- The hand lever of a quarter-turn water valve: it carries 33 N·m to the shaft's hub and houses a squeeze trigger.
- Datum: shaft axis, and the valve's top face as height 0; the lever runs along X.
- Hub, to be joined for good: 20.8 mm across, up to height 25, with a 33 mm collar whose ledge is at 8.5. An M5 screw enters from −Y at 17. The shaft's 14 mm end reaches 32.
- Trigger: 11 mm wide, on a 3 mm rivet at X 111, height 14; swings 10°. Its nose takes 579 N sideways at X 57. At rest its heel stops at height 30, X 77 to 85.
- Spring: 16 mm across at X 180, pushing up with 25 to 54 N; its top must stay centred.
- End stops: 47 to 51 mm from the axis, up to height 12, 13 mm off the centreline.
- Hand at X 209, 200 N at most; reach 300 mm.
- Plant rooms; 10,000 a year.

A long handle that hides a trigger and spring is naturally a channel open below. Drawn from 2.5 mm S355 sheet, it should cost less than a casting at 10,000 a year.

It reaches 260 mm. A hand at 209 mm then needs 33 / 0.209 = 158 N. The channel is 26 mm wide, so its walls meet the stops 13 mm off centre. Near the hub they come down to 8.5 mm, which overlaps the stops by 3.5 mm and rests on the collar's ledge for welding.

The inside is 21 mm wide, far too loose for an 11 mm trigger. Two pairs of dimples close it to 11.4 mm, at X 78 and 110. They share the nose's load: 579 × 53 / 32 = 959 N in front, 380 N behind. The rivet passes through the rear pair.

The crown's 5 mm inner rounds centre the spring. Dimples and rivet holes come after drawing, and paint after welding.

CAD program (FreeCAD, mm):

```python
"""Lever. The lever, or the plain channel before it gets its dimples and pivot holes."""

import FreeCAD as App
import Part
from FreeCAD import Vector

lever_length, lever_width, lever_thick, lever_round = 260, 26, 2.5, 7.5
lever_top, lever_rim, grip_rim = 32.5, 8.5, 15.5
relief = [(127, lever_rim), (138, 19.5), (141, 19.5), (144, grip_rim)]
tip_notch = 3
dimple_top, dimple_round, dimple_play = 18, 2, 0.4  # the dimples guide the trigger and take its side load
dimples = [(110, 16), (78, 9)]  # middle and length of each floor
pivot_x = 111
pivot_z = 14
rivet_hole = 3.2
crown_hole = 14.5
screw_hole = 5.8
screw_z = 17
trigger_width = 11
dimple_waist = trigger_width + dimple_play + 2 * lever_thick


def lever_form(wall=0, rim=lever_rim):
    """What lies inside the lever's outer skin, or inside its wall, down to the rim."""
    r = lever_width / 2 - wall
    tip = lever_length - lever_width / 2
    outline = Part.Wire([
        Part.LineSegment(Vector(0, -r, rim), Vector(tip, -r, rim)).toShape(),
        Part.Arc(Vector(tip, -r, rim), Vector(tip + r, 0, rim), Vector(tip, r, rim)).toShape(),
        Part.LineSegment(Vector(tip, r, rim), Vector(0, r, rim)).toShape(),
        Part.Arc(Vector(0, r, rim), Vector(-r, 0, rim), Vector(0, -r, rim)).toShape(),
    ])
    form = Part.Face(outline).extrude(Vector(0, 0, lever_top - wall - rim))
    top = max(form.Faces, key=lambda f: f.CenterOfMass.z)
    return form.makeFillet(lever_round - wall, top.Edges)


def dimple_punches(x, length):
    """The pair that strikes one dimple into each wall."""
    splay = lever_width / 2
    punch = Part.makeBox(
        length + 2 * splay,
        lever_width,
        2 * (dimple_top + splay),
        Vector(x - length / 2 - splay, -dimple_waist / 2 - lever_width, -dimple_top - splay),
    )
    corners = [e for e in punch.Edges if e.BoundBox.YLength > 1]
    punch = punch.makeFillet(1.5 * dimple_round + splay, corners)
    floor = max(punch.Faces, key=lambda f: f.CenterOfMass.y)
    punch = punch.makeChamfer(splay, floor.Edges)
    floor = max(punch.Faces, key=lambda f: f.CenterOfMass.y)
    punch = punch.makeFillet(dimple_round, floor.Edges)
    return punch.fuse(punch.mirror(Vector(0, 0, 0), Vector(0, 1, 0)))


def on_dimple_outline(edge):
    """Whether an edge is where a dimple breaks the flat of a side wall, above the rim."""
    c = edge.CenterOfMass
    return (
        abs(c.y) > lever_width / 2 - 0.1
        and 1 < c.x < relief[0][0]
        and lever_rim + 1 < c.z < lever_top - lever_round - 0.1
    )


dimpled = True

lever = lever_form()
if dimpled:
    for dimple in dimples:
        lever = lever.cut(dimple_punches(*dimple))
    lever = lever.Solids[0]
    outlines = [e for e in lever.Edges if on_dimple_outline(e)]
    lever = lever.makeFillet(dimple_round + lever_thick, outlines)
lever = lever.Solids[0]
bottom = min(lever.Faces, key=lambda f: f.CenterOfMass.z)
lever = lever.makeThickness([bottom], -lever_thick, 1e-4, True)

end = lever_length + lever_width
profile = [(relief[0][0] - lever_rim, 0), (end, 0), (end, grip_rim), *relief[::-1]]
profile.append(profile[0])
trim = Part.Face(Part.makePolygon([Vector(x, -lever_width, z) for x, z in profile]))
trim = trim.extrude(Vector(0, 2 * lever_width, 0))
bends = [
    e
    for e in trim.Edges
    if abs(e.CenterOfMass.y) < 1
    and relief[1][0] - 1 < e.CenterOfMass.x < relief[-1][0] + 1
    and grip_rim - 1 < e.CenterOfMass.z < lever_top
]
trim = trim.makeFillet(lever_thick, bends)
lever = lever.cut(trim)

notch = Part.makeCylinder(
    tip_notch / 2, 2 * lever_thick, Vector(lever_length, 0, grip_rim), Vector(-1, 0, 0)
)
lever = lever.cut(notch)
if dimpled:
    rivet = Part.makeCylinder(
        rivet_hole / 2, 2 * lever_width, Vector(pivot_x, -lever_width, pivot_z), Vector(0, 1, 0)
    )
    lever = lever.cut(rivet)
screw = Part.makeCylinder(
    screw_hole / 2, 2 * lever_thick, Vector(0, -lever_width / 2, screw_z), Vector(0, 1, 0)
)
crown = Part.makeCylinder(crown_hole / 2, 2 * lever_top)

result = lever.cut(screw).cut(crown).removeSplitter()
Part.show(result)
```
